- Carries one end of a plastic roller on a fixed 10 mm stainless axle.
- Roller end, measured from its face: a relief 20.5 mm across and 1.5 mm deep, then a bore of 14 mm to 9.5 mm depth.
- Outside the relief, four ribs 1.4 mm thick reach the face, at 90° to each other, with open pockets between them.
- Other parts run close to the face, so nothing may stand proud of it.
- Load up to 97 N, at 54 rpm.
- Runs under pool water, without grease or seals.
- The bush must turn with the roller.
- 96,000 a year.

Acetal runs on stainless steel in water without grease, and takes up little of it. The load is light: 97 N on 10 × 8 mm is 1.2 MPa, at a rubbing speed of 0.03 m/s.

The bore is 10.24 mm, which leaves 0.24 mm of play for water and fine grit. The body is 13.9 mm across, so it slips into the roller by hand. It is 8 mm long with its flange.

To stop it turning in the roller, the flange is 24 mm across and has four slots, 1.8 mm wide. The roller's ribs stand in these slots. The flange is 1.5 mm thick and fills the relief, so its face is flush.

The bore is chamfered at the flange's face. At 96,000 a year it is moulded complete, parted at the flange's face.

The model, in CadQuery:

```python
"""Bush. The roller's ribs key its flange."""

import cadquery as cq

AXLE_D = 10
CORE_RIBS = 4
CORE_HUB = 18.5
BUSH_D, BUSH_L, BUSH_FLANGE, BUSH_LIP = 14, 8, 24, 1.5
CORE_RIB_T = 1.4

bore, seat = AXLE_D / 2 + 0.12, BUSH_D / 2 - 0.05
bush = (
    cq.Workplane("XZ")
    .polyline([
        (bore + 0.4, 0),
        (BUSH_FLANGE / 2, 0),
        (BUSH_FLANGE / 2, BUSH_LIP),
        (seat, BUSH_LIP),
        (seat, BUSH_L - 1),
        (seat - 0.4, BUSH_L),
        (bore, BUSH_L),
        (bore, 0.4),
    ])
    .close()
    .revolve(360, (0, 0), (0, 1))
)

slots = (
    cq.Workplane("XY")
    .polarArray(CORE_HUB / 2 + 0.2 + BUSH_FLANGE / 4, 45, 360, CORE_RIBS)
    .rect(BUSH_FLANGE / 2, CORE_RIB_T + 0.4)
    .extrude(BUSH_LIP)
)

result = bush.cut(slots)
```
